- Cross member under the 4 mm steel deck of a carrier robot; two per robot, 600 a year.
- Datum: the beam's middle, under the deck's lower face.
- Deck: two countersunk M4 × 10 screws from above, at x = ±217.5.
- Supports: two rails, 28 wide, at x = ±100, with their tops 16 below the deck. Beam and rails are welded.
- Body wall on both sides, inside face at x = ±228.5; it is already in place when the deck frame is lowered.
- Loads: 750 N in the middle, when the payload stands furthest forward, or 600 N from a rack's foot at x = ±200, when the payload lies ahead and aside.
- Little height is free below the deck, and mass counts.

The rails fix the height at 16, so the section has to be stiff within that. I bend a channel from 2 mm S235, 22 wide and open below. A solid bar of that height and width would weigh 3.7 times as much. A flat bar on edge, 7 thick, would be as stiff and only 18% heavier, but it would leave just 1.5 on each side of an M4 thread.

The channel's weakest edge is the lower one, with a section modulus of about 231 mm³. In the middle, 750 N over the 172 between the rails gives 32 N m, or 140 MPa. A foot at x = 200 stands 86 beyond the rail's edge: 600 × 86 = 52 N m, or 223 MPa. This steel yields at 235 MPa, so the foot leaves little margin before the deck above takes its share; that is to be tested.

At 452 long, the beam leaves 2.5 to the wall at each end, enough to lower it in, and still carries the deck screws 8.5 from its ends. The 2 mm back is too thin for a good M4 thread, so clinch nuts are pressed in from the open side. Their 5.4 seats are drilled after welding, when the frame no longer moves.

CAD program (build123d, mm):

```python
"""Long beam."""

from build123d import *

CORNER_SCREW = (217.5, 237.5)
CLINCH = {3: (4.2, 6.3, 1.5), 4: (5.4, 7.9, 2)}  # self-clinching nuts: shank, body, height
BEAM_T = 2
BEAM_W = 22
BEAM_H = 16
LONG_BEAM = 452


def bent_section(line, t, plane):
    """Section of a bent sheet that lies to the right of line; each bend has one thickness as its inside radius."""
    ways = [(Vector(b) - Vector(a)).normalized() for a, b in zip(line, line[1:])]
    rights = [Vector(w.Y, -w.X) for w in ways]
    back = [Vector(p) + (a + b) * t / (1 + a.dot(b)) for p, a, b in zip(line, [rights[0], *rights], [*rights, rights[-1]])]
    with BuildSketch(plane) as section:
        Polygon(*[(p.X, p.Y) for p in back], *line[::-1], align=None)
        for k, (a, b) in enumerate(zip(ways, ways[1:]), 1):
            inside, outside = (line[k], back[k]) if a.cross(b).Z > 0 else (back[k], line[k])
            fillet(section.vertices().sort_by_distance(outside)[0], 2 * t)
            fillet(section.vertices().sort_by_distance(inside)[0], t)
    return section.sketch


def channel(width, height, t, plane):
    """Section of a channel that is open below, with its back on top at 0."""
    return bent_section([(-width / 2, -height), (-width / 2, 0), (width / 2, 0), (width / 2, -height)], t, plane)


length = LONG_BEAM
x = CORNER_SCREW[0]
y = 0

with BuildPart() as beam:
    extrude(channel(BEAM_W, BEAM_H, BEAM_T, Plane.YZ), length / 2, both=True)
    with Locations((-x, y), (x, y)):
        Hole(CLINCH[4][0] / 2)

result = beam.part
```
